Each metering pump has a stepper motor on top, held on four tubular spacers over the shaft coupling. The spacers need a plate at their upper ends, to tie them together and seat the motor.

The datum is the pump screw's axis at the spacers' top. They are 12 mm round and stand on a 69.6 mm square. M6 screws run down through motor, plate and spacers. The motor is 86 mm square and weighs 2.2 kg. It has a 73 mm pilot, 1.6 mm high, and 6.5 mm holes on the same square. Its shaft reaches 32 mm down and must end above the pump screw's end, which is 29 mm below the datum. The coupling accepts small offsets.

Torque peaks at 4.5 N m; the pump's thrust doesn't reach the motor. Please plan for 240 a year.

Because the coupling accepts small offsets, laser-cut accuracy is enough here. The plate is 8 mm 6061-T6, anodised, with no machining afterwards.

With this thickness the motor's shaft ends 24 mm below the datum, 5 mm above the pump's screw. The 1.6 mm pilot sits wholly inside the plate.

The pilot hole is 73.4 mm, so the motor can shift by 0.2 mm in the plate. The plate itself has 0.3 mm of play on the screws, so the motor's own 6.5 mm holes set the limit: it can sit up to 0.25 mm off the pump's axis. Let the coupling draw it into line before the screws are tightened. The four 6.6 mm holes leave 9 mm of metal toward the pilot hole, and 8 mm to the edge, so each spacer bears on a full ring. The outline is 92 mm square, 3 mm beyond the motor on each side, with 6 mm corner radii.

Torque is no burden: at 49 mm from the axis, 4,500 / (4 × 49) = 23 N acts at each screw, and clamping friction carries it.

The model, in CadQuery:

```python
"""Pump motor plate. z = 0 is the underside of the pump's base; the datum, the spacers' top, is at z = 299."""

import cadquery as cq

CLEARANCE = {3: 3.4, 4: 4.5, 5: 5.5, 6: 6.6, 8: 9, 10: 11}
BEARINGS = {"625": (5, 16, 5), "6000": (10, 26, 8), "7201": (12, 32, 10), "6002": (15, 32, 9)}  # bore, outside, width

NEMA34 = dict(holes=69.6, pilot=73)
SCREW_1605 = dict(bearing="7201")
SEAT_LIP = 4
PUMP_BASE = 15
PUMP_STROKE = 60
SPIGOT = 3
BARREL_Z = PUMP_BASE - SPIGOT
BARREL_H = 90
PUMP_GLAND = 12
CROSSHEAD_T = 25
RING_H = 16
CROSSHEAD_Z = BARREL_Z + BARREL_H + PUMP_GLAND + PUMP_STROKE / 2
PUMP_TOP = CROSSHEAD_Z + PUMP_STROKE / 2 + CROSSHEAD_T + RING_H
PUMP_TOP_T, PUMP_SPACER, PUMP_PLATE_T = SEAT_LIP + 2 * BEARINGS[SCREW_1605["bearing"]][2], 60, 8
PUMP_MOTOR_Z = PUMP_TOP + PUMP_TOP_T + PUMP_SPACER + PUMP_PLATE_T

plate = (
    cq.Workplane("XY", origin=(0, 0, PUMP_MOTOR_Z - PUMP_PLATE_T))
    .rect(92, 92)
    .extrude(PUMP_PLATE_T)
    .edges("|Z")
    .fillet(6)
    .faces(">Z")
    .workplane(origin=(0, 0, PUMP_MOTOR_Z))
    .hole(NEMA34["pilot"] + 0.4)
    .faces(">Z")
    .workplane(origin=(0, 0, PUMP_MOTOR_Z))
    .rarray(NEMA34["holes"], NEMA34["holes"], 2, 2)
    .hole(CLEARANCE[6])
)

result = plate
```
